Design the rearmost of three cross supports that hold a petrol tank above the belly of an aircraft's pod. Heights are from the belly's inner face at the centreline. The tank lies on a floor 4 mm thick and 300 mm wide, whose underside is at 23.6 mm, and the tank is 408 mm wide with 40 mm lower corners. The pod's inside is 237 mm from the centreline at the waist, where a longeron's underside lies at 271. Two lengthwise keels, 4 mm thick, cross at 85 mm either side and can be notched from above. An arch-shaped frame stands against the support's front face, its legs beginning at 140, and both lean 2.5° with the wing. The share of tank load is 0.7 kN at 3.8 g. Spilt petrol and water must be able to run along the belly. The yearly need is 40.

I cut this from 9 mm plywood by laser, to the pod's inner outline, so that it bonds to the shell along its lower edge.

The seat is 414 mm wide, 3 mm clear of the tank on each side, with 46 mm corners round the tank's 40. Outside it, two uprights rise to just below the longerons. They lap the arch's legs by about 128 mm, which gives a long glue joint.

The keel slots come up from below and leave 15.6 mm of wood under the tank's floor. The load comes down over the floor's 300 mm, and as a free beam across the seat the cradle would see about 105 MPa there, too much for plywood. It therefore depends on its bonds to the shell and on the keels, and these must be sound.

Each slot is 10 mm wide for a 4 mm keel. The 6 mm left over is the drain, but it lies outside the keel. Between the keels an unbroken edge would dam the belly over 166 mm, and spilt petrol would stand behind it. The lower edge therefore has a notch on the centreline, 10 mm wide and with its top 5 mm above the belly, to be kept free of glue. That leaves 18.6 mm of wood, which is stressed less than the wood over the slots. The other two supports need the same notch in line with this one, or petrol stands behind them. I ask their designer for it.

The part in CadQuery (millimetres):

```python
"""Rear cradle. Bears the tank's floor, and rises on both sides to the longerons.

x runs to the right, y up the plate and z aft; y = 0 lies about 390 mm above the belly's inner face.
"""

import math
from itertools import accumulate
import cadquery as cq

POD_WALL = 2.9
BOND = 0.1  # glue line between a shell and its frames
SLOT = 0.15  # play of slotted plywood joints
WING_Z, INCIDENCE = 932, 2.5
WING_BOLT_Y = 75
FIREWALL_Y, NOSE_Y, WAIST_Z = -238, 2184, 820
BELLY_Z, BELLY_SLOPE = 555, 0.036  # the belly falls toward the nose
POD_PLAN = [(FIREWALL_Y, 226), (100, 240), (450, 251), (800, 260), (1100, 268), (1400, 274), (1650, 270), (1800, 255), (1910, 229),
            (2000, 194), (2077, 151), (2133, 104), (2171, 52), (NOSE_Y, 0)]  # y, half width at the waist
KEEL_X = 85
FLOOR_Z = 566
LONGERON_THICK = 6
TANK_HALF_WIDTH, TANK_Z = 204, 570
BED_RISE = 7
CRADLE = 9
CRADLE_LAP = 8


def sin(degrees):
    return math.sin(math.radians(degrees))


def pos(x, y, z):
    return cq.Location((x, y, z))


def point(at, x, y, z):
    return cq.Vector(*(at * pos(x, y, z)).toTuple()[0])


WING = cq.Location((0, 0, WING_Z), (1, 0, 0), INCIDENCE)
BELLY_TILT = math.degrees(math.atan(BELLY_SLOPE))
BED = cq.Location((0, 0, TANK_Z + BED_RISE), (1, 0, 0), -BELLY_TILT) * pos(0, 0, -TANK_Z)  # the tank, its floor and its straps


def upright(y):
    """A plate across the aircraft: its x to the right, its y up."""
    return cq.Location(cq.Plane((0, y, 0), (1, 0, 0), (0, -1, 0)))


def waterline(f):
    """The pod's outline at the share f of the way from its waist to the belly."""
    corner = 1 - math.sqrt(1 - f**7)
    width, nose = 1 - 0.06 * f - 0.3 * corner, 15 * f + 400 * (1 - math.sqrt(1 - f * f))
    half = [(w * width, y - nose * (y - FIREWALL_Y) / (NOSE_Y - FIREWALL_Y)) for y, w in POD_PLAN]
    return half + [(-x, y) for x, y in half[-2::-1]]


def level_z(f, y):
    return WAIST_Z + f * (BELLY_Z - BELLY_SLOPE * (y - FIREWALL_Y) - WAIST_Z)


def pod_room(wall):
    """The room inside the pod below its waist, lofted through waterlines; it runs past waist and firewall."""
    levels = [sin(88.5 * k / 13) for k in range(14)]
    top = levels[-1]
    grid = [[cq.Vector(x, y, level_z(f / top, y)) for x, y in waterline(f)] for f in levels]
    steps = [0.0, *accumulate((b - a).Length for a, b in zip(grid[0], grid[0][1:]))]
    wires = []
    for k, (f, line) in enumerate(zip(levels, grid)):
        below, above, last = grid[max(k - 1, 0)], grid[min(k + 1, len(grid) - 1)], len(line) - 1
        runs = [(line[min(i + 1, last)] - line[max(i - 1, 0)]).normalized() for i in range(len(line))]
        normals = [(run.cross(b - a) * -1).normalized() for run, a, b in zip(runs, below, above)]
        sink = wall * (1 if k == len(levels) - 1 else abs(normals[2].z)) if k else 6
        points = []
        for i, (p, n) in enumerate(zip(line, normals)):
            flat = cq.Vector(n.x, n.y, 0)
            p = p - flat * ((wall - sink * abs(n.z)) / flat.Length**2)
            y = FIREWALL_Y - 16 if i in (0, last) else p.y
            points.append(cq.Vector(p.x - 0.04 * (p.y - y) * math.copysign(1, p.x), y, level_z(f / top, y) + sink))
        wires.append(cq.Wire.assembleEdges([cq.Edge.makeSpline(points, parameters=steps), cq.Edge.makeLine(points[-1], points[0])]))
    return cq.Solid.makeLoft(wires)


def pod_section(at, z, shrink=0.0):
    """The right side of a frame that stands across the pod, from the belly up to the waist."""
    cut = at * pos(0, 0, z)
    waist_y = (WAIST_Z - point(cut, 0, 0, 0).z) / math.cos(math.radians(INCIDENCE))
    sheet = cq.Face.makePlane(1000, 1000, (0, waist_y - 500, 0), (0, 0, 1))
    section = sheet.intersect(pod_room(POD_WALL + BOND).moved(cut.inverse))
    edge = max(section.Edges(), key=lambda e: e.positionAt(0.5).x)
    run = sorted((edge.positionAt(k / 16) for k in range(17)), key=lambda p: p.y)
    low, waist = run[0].y, run[-1].y
    return [(p.x, p.y + shrink * (waist - p.y) / (waist - low)) for p in run]


def belly_z(y):
    """Underside of the keels and frames."""
    return level_z(1, y) + POD_WALL + BOND


def window(x0, x1, y0, y1):
    return cq.Workplane(origin=((x0 + x1) / 2, (y0 + y1) / 2, 0)).box(abs(x1 - x0), abs(y1 - y0), 2 * CRADLE)


def cradle_levels(at):
    """In a cradle's plane: its seat under the tank's floor, and where its slots meet the keels'."""
    floor = (at * pos(0, 0, -CRADLE / 2)).inverse * BED * pos(0, 0, FLOOR_Z)
    origin = point(floor, 0, 0, 0)
    normal = point(floor, 0, 0, 1) - origin
    seat = origin.dot(normal) / normal.y
    return seat, seat - (point(BED, 0, 0, FLOOR_Z).z - belly_z(0)) + CRADLE_LAP


REAR_FRAME = WING * upright(WING_BOLT_Y + 17)

at = REAR_FRAME * pos(0, 0, CRADLE)
seat, lap = cradle_levels(at)
right = pod_section(at, CRADLE / 2, 0.1)
left = [(-x, y) for x, y in reversed(right)]
parameters = [float(k) for k in range(len(right))]

result = (
    cq.Workplane("XY", origin=(0, 0, -CRADLE / 2))
    .spline(right, parameters=parameters)
    .lineTo(*left[0])
    .spline(left, parameters=parameters)
    .close()
    .extrude(CRADLE)
    .cut(window(-400, 400, WAIST_Z - LONGERON_THICK - point(at, 0, 0, 0).z, 200))
    .cut(window(-TANK_HALF_WIDTH - 3, TANK_HALF_WIDTH + 3, seat, 200).edges("|Z").fillet(46))
)
for k in (1, -1):
    result = result.cut(window(k * (KEEL_X - 2 - SLOT / 2), k * (KEEL_X + 8), -2000, lap))  # wider than the keel, to drain the bay outside it
result = result.cut(window(-5, 5, -2000, lap - CRADLE_LAP + 5))  # drains the bay between the keels; keep it free of glue
```
